The outer end of a robot's upper arm, from which the forearm hangs and turns. Measured from the elbow's axis and the part's underside, an 80 × 30 × 2 mm aluminium tube begins 52 out, underside level. A 46 mm hub enters the underside by 2 and is bolted up there by six M4 screws on a 31 mm circle, 30° off the tube's line, whose heads seat 10.5 up. An 18 mm slip ring passes through on the axis, and the fork that holds its rotor lies 15 up, with M3 screws 24 to each side. A 5 mm stop pin sits 38 out, away from the tube. Cover screws, M3, enter both flanks 36 toward the tube, 8 up, 45 from the centre line. The forearm brings 9 N m of tilt and 16 N m of torque; 30 a year.

The hub is fixed to this part, so it needs no bearing seat. It has to hold the hub central and square. I mill it from a block of 6061-T6 and bore the hub's pilot, 46 mm wide and 2 deep, into the underside. The pilot centres the hub, and the screws carry torque by friction: 16 / 0.0155 / 6 = 172 N each. At a coefficient of 0.15 that takes 172 / 0.15 = 1150 N of clamp from each screw, and a tightened M4 gives over 2 kN.

The head is 15 mm thick, the height the fork needs. Counterbores of 7.5 mm, 4.5 deep, put the screw heads at 10.5 mm and below the fork. A 20 mm hole gives the slip ring 1 mm all round.

A tongue enters the tube by 33 mm and is glued there, with four M5 screws through the tube's top wall. Its middle is pocketed 40 mm wide, because the two flanks carry the load. Mass saved here, at the end of the upper arm, helps the shoulder.

CAD program (CadQuery, mm):

```python
"""Elbow anchor."""

import cadquery as cq

PITCH = {2.5: 0.45, 3: 0.5, 4: 0.7, 5: 0.8, 6: 1, 10: 1.5}
CLEAR = {2.5: 2.9, 3: 3.4, 4: 4.5, 5: 5.5, 6: 6.6, 10: 11}

STEEL = 2
HEAD_T, HEAD_R, NECK, TONGUE = 15, 45, 52, 33
TUBE = (80, 30, 2)
HUB_D = 46
HUB_PILOT = 2
CABLE_BORE = 20
HUB_SINK = 4.5
RING_EAR = 24
STOP_R = 38
STOP_HOLE = 5.1
TONGUE_XS, TONGUE_Y = (60, 77), 29
COVER_HALF = 53
LEAD_IN = 0.5


def tap(body, face, points, d, start, depth):
    """Blind thread, with its core drilled three pitches deeper."""
    places = face.workplane(offset=-start).pushPoints(points)
    thread = places.circle(d / 2).extrude(start - depth, combine=False)
    core = places.circle((d - PITCH[d]) / 2).extrude(start - depth - 3 * PITCH[d], combine=False)
    return body.cut(thread).cut(core)


TONGUE_HALF, TONGUE_Z = TUBE[0] / 2 - TUBE[2] - 0.2, (TUBE[2] + 0.3, TUBE[1] - TUBE[2])

# Round head with a pocketed tongue that plugs into the link's tube
head = (
    cq.Workplane("XY")
    .circle(HEAD_R)
    .extrude(HEAD_T)
    .union(cq.Workplane("XY").box(NECK, 2 * HEAD_R, HEAD_T, centered=(False, True, False)))
)
tongue = cq.Workplane("XY", origin=(NECK - 6, 0, TONGUE_Z[0])).box(
    TONGUE + 6, 2 * TONGUE_HALF, TONGUE_Z[1] - TONGUE_Z[0], centered=(False, True, False)
)
pocket = (
    cq.Workplane("XY", origin=(NECK + 3, 0, 0))
    .box(TONGUE + 7, 40, TUBE[1], centered=(False, True, False))
    .edges("|Z")
    .fillet(7)
)
# corner reliefs
reliefs = (
    cq.Workplane("XY")
    .pushPoints([(NECK + 4.5, s * (TONGUE_HALF + 4.5)) for s in (-1, 1)])
    .circle(13 / 2)
    .extrude(TUBE[1])
)
part = head.union(tongue).cut(pocket).cut(reliefs)

tongue_screws = [(x, s * TONGUE_Y) for x in TONGUE_XS for s in (-1, 1)]
part = tap(part, cq.Workplane("XY", origin=(0, 0, TUBE[1])), tongue_screws, 5, TUBE[2], 14)

# Cap screws on both flanks
part = tap(part, cq.Workplane("XZ", origin=(0, -COVER_HALF, 0)), [(36, 8)], 3, COVER_HALF - HEAD_R, 17)
part = tap(part, cq.Workplane("ZX", origin=(0, COVER_HALF, 0)), [(8, 36)], 3, COVER_HALF - HEAD_R, 17)

# Pilot recess and way for the slip ring, with their lead-ins
hub_seat = (
    cq.Workplane("XZ")
    .polyline(
        [
            (0, 0),
            (HUB_D / 2 + LEAD_IN, 0),
            (HUB_D / 2, LEAD_IN),
            (HUB_D / 2, HUB_PILOT),
            (CABLE_BORE / 2, HUB_PILOT),
            (CABLE_BORE / 2, HEAD_T - LEAD_IN),
            (CABLE_BORE / 2 + LEAD_IN, HEAD_T),
            (0, HEAD_T),
        ]
    )
    .close()
    .revolve(360, (0, 0, 0), (0, 1, 0))
)
head_top = cq.Workplane("XY", origin=(0, 0, HEAD_T))

# Counterbored hub screw holes, then the stop hole
part = (
    part.cut(hub_seat)
    .copyWorkplane(head_top)
    .polarArray(31 / 2, 30, 360, 6)
    .cboreHole(CLEAR[4], 7.5, HUB_SINK)
    .copyWorkplane(head_top)
    .pushPoints([(-STOP_R, 0)])
    .hole(STOP_HOLE)
)

fork_screws = [(0, s * RING_EAR) for s in (-1, 1)]
part = tap(part, cq.Workplane("XY", origin=(0, 0, HEAD_T + STEEL)), fork_screws, 3, STEEL, 9)

result = part
```
